- A vacuum gripper hangs from a robot on a tubular stem. This part ends the stem and carries the gripper.
- Heights run up from the gripper's top face.
- Gripper plate: 110 mm square, with a 31.5 mm centring hole and four 6.6 mm holes on a 60 mm circle. M6 screws come up from below and reach 9 mm past the face.
- Stem tube: aluminium 6061, 36 mm outside and 28 mm inside. Its lower end stands at 24 mm.
- A 6 mm air hose and a 3 mm cable pass down the middle.
- Worst load: 283 N pull, and 25 N·m bending if a brake closes by fault with a 20 kg carton.
- Mass counts, since it hangs at the end of the arm.
- Annual quantity 150, used indoors.

The tube is 6061, so a flange of 6061-T6 can be welded to it. Welding softens the alloy and pulls it out of true, so the weld should be away from the threads and the seating face. I turn a neck 15 mm long onto the flange and butt-weld the tube to its end. At 25 N·m the tube section there sees only 25,000/2,900 = 9 MPa, little even for softened metal.

A short spigot, 27.6 mm across and 4 mm long, centres the tube and backs the weld.

The disc is 80 mm across and 9 mm thick, which uses the full 9 mm of the M6 screws. The four holes are tapped right through. Below, a 31.4 mm spigot, 3 mm high, centres the gripper.

The bore is 24 mm throughout, wide enough for hose and cable together. All the round shapes are turned; the threads follow on the mill.

CAD program (build123d, mm):

```python
"""Lower stem flange."""

import math
from build123d import *

FIT = 0.1
FLANGE_D = 80
FLANGE_PILOT = 31.5
STEM_TUBE = (36, 28)
LOWER_FLANGE_T = 9
SPIGOT_H = 3
STEM_NECK, STEM_SEAT, STEM_GAP, STEM_BORE = 15, 4, 0.4, 24  # the flange's welding neck, its spigot in the tube, the play of that, and its bore
STEM_PCD = 60
DOWN = (Align.CENTER, Align.CENTER, Align.MAX)


def chamfered(points):
    """A closed outline, with a chamfer at each corner that has a third number."""
    out = []
    for before, p, after in zip(points[-1:] + points[:-1], points, points[1:] + points[:1]):
        for q in (before, after) if len(p) == 3 else (p,):
            share = p[2] / math.dist(p[:2], q[:2]) if len(p) == 3 else 0
            out.append((p[0] + (q[0] - p[0]) * share, p[1] + (q[1] - p[1]) * share))
    return out


def outline(points, plane=Plane.XY, radius=0):
    with BuildSketch(plane) as sketch:
        with BuildLine():
            Polyline(*chamfered(list(points)), close=True)
        make_face()
        if radius:
            fillet(sketch.vertices(), radius)
    return sketch.sketch


def spin(profile, mode=Mode.ADD):
    """Revolves a profile of (radius, z) about z."""
    revolve(outline(profile, Plane.XZ), Axis.Z, mode=mode)


def drill(where, d, depth):
    """Holes that run down the z axis of each location."""
    with Locations(*where):
        Cylinder(d / 2, depth, align=DOWN, mode=Mode.SUBTRACT)


def spots(points, z=0, turn=Rot()):
    return [Pos(x, y, z) * turn for x, y in points]


def circle(pcd, count, start=0):
    angles = [math.radians(start + 360 * k / count) for k in range(count)]
    return [(pcd / 2 * math.cos(a), pcd / 2 * math.sin(a)) for a in angles]


def welding_neck(face, way):
    """From the bore out to a flange's face. The tube is butt-welded to the neck, well away from the screws; the spigot centres it and backs the weld."""
    (outer, inner), end = STEM_TUBE, face + way * STEM_NECK
    spigot, tip = (inner - STEM_GAP) / 2, end + way * STEM_SEAT
    return [(STEM_BORE / 2, tip, 0.3), (spigot, tip, 0.5), (spigot, end), (outer / 2, end, 0.6), (outer / 2, face, 1)]


def lower_flange_profile():
    spigot = (FLANGE_PILOT - FIT) / 2
    return [(STEM_BORE / 2, -SPIGOT_H, 0.5), (spigot, -SPIGOT_H, 0.5), (spigot, 0), (FLANGE_D / 2, 0, 0.5), (FLANGE_D / 2, LOWER_FLANGE_T, 0.8),
            *welding_neck(LOWER_FLANGE_T, 1)[::-1]]


STEM_BOLTS = circle(STEM_PCD, 4)

with BuildPart() as part:
    spin(lower_flange_profile())
    drill(spots(STEM_BOLTS, LOWER_FLANGE_T), 6, LOWER_FLANGE_T)

result = part.part
```
